A robot's turret must turn 180° both ways from its middle position and be stopped just beyond. A fixed lug can't do that, so a swinging piece on the turret is pushed aside by a post on the base until it meets a lug.

1. It hangs from a level shoulder screw, 20 mm in diameter, in a gap 27 mm wide.
2. The post is 40 mm across; its top is 90 mm below the screw's axis, and has a 2 mm chamfer round its edge.
3. A lug on each side, 72 mm from the axis, stops the piece at 33° from upright.
4. The post pushes level with up to 66 kN before it folds. The piece must outlast the post.
5. Nothing may reach lower than 160 mm under the screw's axis.
6. It must fall back by its own weight, in dust.
7. Yearly number: 400.

Only a crash loads this piece, but then it has to survive. At 33° the post's 66 kN becomes 66 / cos 33° = 79 kN square to the pawl. It acts at the lower edge of the post's chamfer, about 96.7 mm along the pawl from the pivot and only 24.7 mm beyond the lug, so the pawl bends with 79 x 24.7 = 1,950 N m.

A bar 40 mm wide and 25 mm thick has a section modulus of 6,670 mm³ and sees about 290 MPa. Heat-treated 42CrMo4 bears that with a good margin; mild steel would yield.

The pawl is a plain link with round ends of 20 mm radius, 125 mm between centres. It hangs to 145 mm, well past the post's top and clear of the limit below. In the 27 mm gap it has 2 mm of play, so dust doesn't stop it from swinging back.

It is laser-cut from heat-treated plate, its 20 mm hole is reamed, and it is tumbled and blackened.

CAD program (CadQuery, mm):

```python
"""Stop pawl, drawn lying flat: the screw's axis is Z, and the pawl hangs toward -Y."""

import cadquery as cq

radius = 20
length = 125
thickness = 25
screw = 20

pawl = (
    cq.Workplane("XY")
    .center(0, -length / 2)
    .slot2D(length + 2 * radius, 2 * radius, 90)
    .extrude(thickness)
    .faces(">Z")
    .workplane(origin=(0, 0, thickness))
    .hole(screw)
)

result = pawl
```
